Bevel gears in a robot's wrist are fitted through a window on top of their housing. Afterwards something has to close it and keep the grease in.
- Datum: the window's centre, on a milled flat; x along the forearm, y across.
- Window: 112 mm along x, 86 mm along y.
- Four M5 threads, 11 mm deep, at (±60, ±65).
- Free flat: x from -71 to +84, y ±76. Screw heads stand beyond its rear end.
- No pressure; grease is flung against the inside.
- The window is at the far end of a 2.1 m lever, so grams count.
- It comes off only for repairs, 300 are needed a year.

With no pressure to hold, a flat plate is enough: 138 x 146 mm and 3 mm thick, with 8 mm corners and four 5.5 mm holes. It overlaps the window by 13 mm along the arm and 30 mm across, and stays clear of the screw heads behind it.

Aluminium 6061-T6 keeps it to 0.138 × 0.146 × 0.003 × 2,700 = 0.16 kg, a third of what steel would weigh at the end of that lever. Laser cutting gives outline and holes in one step, and tumbling takes off the burrs before painting.

There is no groove or gasket. The cover is so seldom removed that a film of anaerobic sealant on the milled flat can keep the grease in. It needs bare metal on both faces to cure and hold, so the cover's underside is masked for painting.

CAD program (CadQuery, mm):

```python
"""Window cover."""

import cadquery as cq

CLEAR = {3: 3.4, 4: 4.5, 5: 5.5, 6: 6.6, 8: 9, 10: 11, 12: 13.5, 16: 17.5, 20: 22}  # ISO 273, medium


def four(u, v):
    return [(u, v), (-u, v), (-u, -v), (u, -v)]


WINDOW_COVER = (138, 146, 3)
WINDOW_SCREWS = four(60, 65)


def plate(size, corner, holes=(), floor=0):
    """A plate with round corners and cut holes, given as (diameter, points)."""
    body = (
        cq.Workplane("XY", origin=(0, 0, floor))
        .box(*size, centered=(True, True, False))
        .edges("|Z")
        .fillet(corner)
    )
    for d, points in holes:
        body = body.cut(
            cq.Workplane("XY", origin=(0, 0, floor))
            .pushPoints(points)
            .circle(d / 2)
            .extrude(size[2])
        )
    return body


cover = plate(WINDOW_COVER, 8, [(CLEAR[5], WINDOW_SCREWS)])

result = cover
```
